Three coils of a small brushed motor, each of 450 turns of 0.16 mm wire, need a core to carry them and the magnet's flux. It sits in the middle of a two-pole ring magnet, 23.8 mm in bore and 13 mm long, which gives about 40 µWb a pole, and is pressed on a 1.97 mm shaft turning at 6,000 rpm. Moulded insulators 0.8 mm thick cover its ends, and the wire builds up about 3 mm beyond them. About 17 mm of length is free for core, insulators, wire and 0.5 mm of end play. The wire is laid by a flyer through the open slots. Output: 200,000 motors a year.

The flux in this iron reverses every half turn, so a solid core would heat. I stack laminations of 0.5 mm electrical steel, all stamped to one outline: 14 of them make 7 mm. With insulators and wire that comes to about 15 mm, inside the 17 mm.

The outside is 23 mm, which leaves an air gap of 0.4 mm to the magnet.

Each pole has a stem 3.4 mm wide. If one stem carries the whole pole flux, it sees 40 µWb / (3.4 × 7 mm²) = 1.7 T, about as far as this steel should go. A thinner stem would saturate, and a thicker one would take room from the copper.

The shoes spread 50 degrees each side to gather flux and hold the wire in. Between them stays a 4 mm opening for the flyer.

The bore is reamed through the finished stack to 1.95 mm, for a 0.02 mm press on the shaft.

The model, in build123d:

```python
"""Core."""

from build123d import *

RUN = 0.03
PRESS = 0.02
AXLE_D = 2 - RUN
AXLE_SEAT = AXLE_D - PRESS
CORE_D, CORE_L, CORE_HUB, TOOTH_W, POLE_ANGLES = 23, 7, 7, 3.4, range(0, 360, 120)
SHOE_X, SHOE_Y, SHOE_ARC, SHOE_TIP = 9.3, 4.4, 50, 0.8


def polar(radius, angle):
    return Vector(radius, 0).rotate(Axis.Z, angle)


def pole_outline(lap):
    """Hub and three anchor-shaped poles; lap is how far the outline stands into the slots."""
    rim, stem = CORE_D / 2 - lap, TOOTH_W / 2 + lap
    tip = polar(rim, SHOE_ARC)
    with BuildSketch() as pole:
        with BuildLine():
            Polyline((0, 0), (0, stem), (SHOE_X - lap, stem), (SHOE_X - lap, SHOE_Y), polar(rim - SHOE_TIP, SHOE_ARC), tip)
            CenterArc((0, 0), rim, 0, SHOE_ARC)
            Line((rim, 0), (0, 0))
        make_face()
        mirror(about=Plane.XZ)
    with BuildSketch() as outline:
        Circle(CORE_HUB / 2 + lap)
        for angle in POLE_ANGLES:
            add(pole.sketch, rotation=angle)
    return outline.sketch


with BuildPart() as core:
    extrude(pole_outline(0), CORE_L / 2, both=True)
    Hole(AXLE_SEAT / 2)

result = core.part
```
